Behind a servo motor's housing, this shield holds the rear bearing and the encoder; 1,000 a year, in coolant mist. The joint face is the datum: there the housing is 155 mm square with 18 chamfers, has a 136 bore 8 deep, four M6 on a 178 circle at 45°, a 4 mm dowel at x 25, y -72, and corner water pockets at 2.5 bar. The bearing, 62 x 16, lies from 13 in front to 3 behind, slides under a 2.8 mm wave spring and carries 0.65 kN; the winding head round it is 91 across inside and, with its connecting wires, reaches 1.2 behind. Behind come an encoder, 56 across, clamped in a 65 bore from 9 to 24 and ending at 51, and at 53 a cover with a 133.9 pilot 2.5 long and M4 at x ±69, y ±44. A module on top needs M3 at 19 and 45, x -53.5, and at 16 and 48, x -28, and a cable way at 35, x -38; two 1 mm sensor leads come from the winding.

One 76 mm hub carries both seats in line: the bearing's from the front and the encoder's from the rear, with a lip between them that backs the spring. The hub reaches 14 mm forward, inside the winding head, so most of the bearing adds no length. Its wall is 7 mm round the bearing and 5.5 mm round the encoder. The bearing seat is 62.02 mm, so the outer ring can slide as the shaft warms.

A 5 mm web with six ribs ties the hub to the outer wall and parts the winding from the encoder; a 6 mm hole lets the sensor leads through. Hollow from both sides, the piece suits gravity die casting in A356, with 2° of draft, before both ends are turned. The M6 heads are sunk 15 mm, so that 50 mm screws grip 38 mm of shield and put 12 mm into the housing. The joint face stays solid over the water pockets.

CAD program (CadQuery, mm):

```python
"""Rear shield.

z = 0 is the joint face, and +Z points forward, into the housing.
A name that ends in _X is a place along the motor's axis, measured from the motor's front flange face, 235 mm ahead of the joint face.
"""

import math
import cadquery as cq

FRAME, CORNER, CORNER_R = 155, 18, 1  # square section, its chamfers, and their edges
HALF = FRAME / 2
FRONT_LENGTH, HOUSING_LENGTH = 60, 175
REAR_LENGTH = 53
HOUSING_X = -FRONT_LENGTH
REAR_X = HOUSING_X - HOUSING_LENGTH
LEAD = 0.6  # lead-in of bores and spigots
DRAFT = 2
REGISTER_PLAY = 0.08
BEARING_PLAY = 0.02
PITCH = {2.5: 0.45, 3: 0.5, 4: 0.7, 5: 0.8, 6: 1, 8: 1.25, 10: 1.5, 12: 1.75}
TAP_DRILL = {2.5: 2.05, 3: 2.5, 4: 3.3, 5: 4.2, 6: 5, 8: 6.8, 10: 8.5, 12: 10.2}
CLEARANCE = {2.5: 2.7, 3: 3.4, 4: 4.5, 5: 5.5, 6: 6.6, 8: 9, 10: 11}
COUNTERBORE = {4: 8, 5: 10, 6: 11}
RUN_OUT = 2  # pitches of drilled hole under a blind thread
GLAND_DEPTH = 1.4
SPIGOT_GLAND = 2.65
REGISTER_D, REGISTER_LENGTH, REGISTER_INSIDE, REGISTER_GLAND = 136, 7, 128, 1.8
DOWEL_SLIP = 4.1
DOWEL_AT = (25, -72)
DOWEL_DEPTH = 5.5
REAR_CIRCLE = 178
REAR_GRIP = 38
REAR_BEARING = (30, 62, 16)
REAR_BEARING_X = -222
WAVE_HEIGHT = 2.8
RIB = 5
RIB_R = 1.6
CAST_R = 3
REAR_HUB_D, REAR_HUB_FRONT, REAR_HUB_BACK = 76, 14, -26
WEB_FRONT, WEB_BACK, REAR_RIBS, REAR_RIB_BACK = -4, -9, 6, -21
LIP_D, LIP_BACK, ROOM_D = 52, -8.5, 132
SENSOR_HOLE = 6
SENSOR_WAY = (45.5, 124.7)
COVER_SCREW = (69, 44)
COVER_THREAD = 10
COVER_PILOT = 2.5
COVER_SEAT = 134
ENCODER_SEAT = 65
MODULE_X = -267
EARS = [(13, -53.5), (16, -28)]
EAR_THREAD = 7
CABLE_HOLE = 10
CABLE_AT = (-3, -38)
CABLE_DEPTH = 32


def polar(radius, angle):
    return radius * math.cos(math.radians(angle)), radius * math.sin(math.radians(angle))


def circle_of(diameter, count=4, start=45):
    return [polar(diameter / 2, start + 360 * k / count) for k in range(count)]


def corners_of(x, y):
    return [(x, y), (-x, y), (-x, -y), (x, -y)]


def lean(height, angle=DRAFT):
    return height * math.tan(math.radians(angle))


def turn(points):
    """Revolves a section of (radius, z) about Z."""
    return cq.Workplane("XZ").polyline(points).close().revolve(360, (0, 0, 0), (0, 1, 0))


def drill(part, face, places, diameter, depth):
    return part.copyWorkplane(cq.Workplane(face)).pushPoints(places).hole(diameter, depth)


def tap(part, face, places, size, depth):
    part = drill(part, face, places, size, depth)
    return drill(part, face, places, TAP_DRILL[size], depth + RUN_OUT * PITCH[size])


def ribs(part, count, start, hub, wall, root, tip):
    """Drafted ribs between the diameters of a hub and of the wall round it, filleted where they meet the casting."""
    length = (wall - hub) / 2 + 2
    height = root - tip + 1
    grow = lean(height)
    rib = (
        cq.Workplane("XY", origin=((hub + wall) / 4, 0, tip))
        .rect(length, RIB)
        .workplane(offset=height)
        .rect(length + 2 * grow, RIB + 2 * grow)
        .loft()
    )
    step = 360 / count
    tools = [rib.rotate((0, 0, 0), (0, 0, 1), start + k * step).val() for k in range(count)]
    part = part.union(cq.Workplane("XY").newObject(tools))

    def is_joint(edge):
        """True where a rib meets the casting; the long edges of its tip stay sharp."""
        c = edge.Center()
        if not tip - 0.01 < c.z < root + 0.01:
            return False
        angle = (math.degrees(math.atan2(c.y, c.x)) - start + step / 2) % step - step / 2
        across = abs(math.hypot(c.x, c.y) * math.sin(math.radians(angle)))
        long_tip_edge = c.z < tip + 0.01 and across > RIB / 4
        return across < RIB / 2 + grow + 0.5 and not long_tip_edge

    return part.edges().filter(is_joint).fillet(RIB_R)


JOINT_FACE = cq.Plane((0, 0, 0), (1, 0, 0), (0, 0, 1))
REAR_FACE = cq.Plane((0, 0, -REAR_LENGTH), (1, 0, 0), (0, 0, -1))
REAR_BOLTS = circle_of(REAR_CIRCLE)
MODULE_SEAT = cq.Plane((0, HALF, MODULE_X - REAR_X), (0, 0, 1), (0, 1, 0))  # its X runs along the motor
EAR_HOLES = [(side * x, y) for x, y in EARS for side in (1, -1)]


def ring_groove(inner, outer, z0, z1):
    return turn([(inner / 2, z0), (outer / 2, z0), (outer / 2, z1), (inner / 2, z1)])


def register(z, way):
    """The spigot that centres a shield in the housing, from its face at z toward +Z or -Z."""
    r = (REGISTER_D - REGISTER_PLAY) / 2
    return [(r - LEAD, z + way * REGISTER_LENGTH), (r, z + way * (REGISTER_LENGTH - 2 * LEAD)), (r, z)]


def register_gland(z, way):
    return ring_groove(REGISTER_D - 2 * GLAND_DEPTH, REGISTER_D, z + way * REGISTER_GLAND, z + way * (REGISTER_GLAND + SPIGOT_GLAND))


REAR_RIBBING = (REAR_RIBS, 30, REAR_HUB_D, ROOM_D, WEB_BACK, REAR_RIB_BACK)
SPRING_SEAT = REAR_BEARING_X - REAR_BEARING[2] - WAVE_HEIGHT - REAR_X
REAR_SEAT_R = (REAR_BEARING[1] + BEARING_PLAY) / 2
REAR_SEAT = [(REAR_SEAT_R + LEAD, REAR_HUB_FRONT), (REAR_SEAT_R, REAR_HUB_FRONT - LEAD), (REAR_SEAT_R, SPRING_SEAT), (LIP_D / 2, SPRING_SEAT), (LIP_D / 2, LIP_BACK)]
ENCODER_BORE = [(ENCODER_SEAT / 2, LIP_BACK), (ENCODER_SEAT / 2, REAR_HUB_BACK + LEAD), (ENCODER_SEAT / 2 + LEAD, REAR_HUB_BACK)]
COVER_BORE = [(COVER_SEAT / 2 + LEAD, -REAR_LENGTH), (COVER_SEAT / 2, LEAD - REAR_LENGTH), (COVER_SEAT / 2, COVER_PILOT + 1 - REAR_LENGTH), (ROOM_D / 2 - 1, COVER_PILOT + 1 - REAR_LENGTH)]


def winding_room():
    """The cast hollow of the rear shield that faces the winding."""
    room = turn([
        (REGISTER_INSIDE / 2, REGISTER_LENGTH),
        (REGISTER_INSIDE / 2 - lean(REGISTER_LENGTH - WEB_FRONT), WEB_FRONT),
        (REAR_HUB_D / 2 + lean(REAR_HUB_FRONT - WEB_FRONT), WEB_FRONT),
        (REAR_HUB_D / 2, REAR_HUB_FRONT),
        (REGISTER_D, REAR_HUB_FRONT),
        (REGISTER_D, REGISTER_LENGTH),
    ])
    return room.faces("<Z").edges().fillet(CAST_R)


def encoder_room():
    """The cast hollow of the rear shield that holds the encoder."""
    room = turn([
        (0, -REAR_LENGTH),
        (ROOM_D / 2, -REAR_LENGTH),
        (ROOM_D / 2 - lean(REAR_LENGTH + WEB_BACK), WEB_BACK),
        (REAR_HUB_D / 2 + lean(WEB_BACK - REAR_HUB_BACK), WEB_BACK),
        (REAR_HUB_D / 2, REAR_HUB_BACK),
        (0, REAR_HUB_BACK),
    ])
    return room.faces(">Z").edges().fillet(CAST_R)


shield = (
    cq.Workplane("XY")
    .rect(FRAME, FRAME)
    .extrude(-REAR_LENGTH)
    .edges("|Z")
    .chamfer(CORNER)
    .edges("|Z")
    .fillet(CORNER_R)
)
shield = shield.union(turn([(0, 0), (0, REAR_HUB_FRONT), (REAR_HUB_D / 2 + 1, REAR_HUB_FRONT), (REAR_HUB_D / 2 + 1, REGISTER_LENGTH), *register(0, 1)]))
shield = shield.cut(winding_room()).cut(encoder_room())
shield = ribs(shield, *REAR_RIBBING)
shield = shield.cut(turn([(0, REAR_HUB_FRONT), *REAR_SEAT, *ENCODER_BORE, (0, REAR_HUB_BACK)]))
shield = shield.cut(turn([*COVER_BORE, (COVER_BORE[-1][0], -REAR_LENGTH)]))
shield = shield.cut(register_gland(0, 1))
shield = drill(shield, REAR_FACE, REAR_BOLTS, CLEARANCE[6], REAR_LENGTH)
shield = drill(shield, REAR_FACE, REAR_BOLTS, COUNTERBORE[6], REAR_LENGTH - REAR_GRIP)
shield = drill(shield, JOINT_FACE, [DOWEL_AT], DOWEL_SLIP, DOWEL_DEPTH)
shield = drill(shield, JOINT_FACE, [polar(*SENSOR_WAY)], SENSOR_HOLE, 1 - WEB_BACK)
shield = tap(shield, REAR_FACE, corners_of(*COVER_SCREW), 4, COVER_THREAD)
shield = drill(shield, MODULE_SEAT, [CABLE_AT], CABLE_HOLE, CABLE_DEPTH)
shield = tap(shield, MODULE_SEAT, EAR_HOLES, 3, EAR_THREAD)

result = shield
```
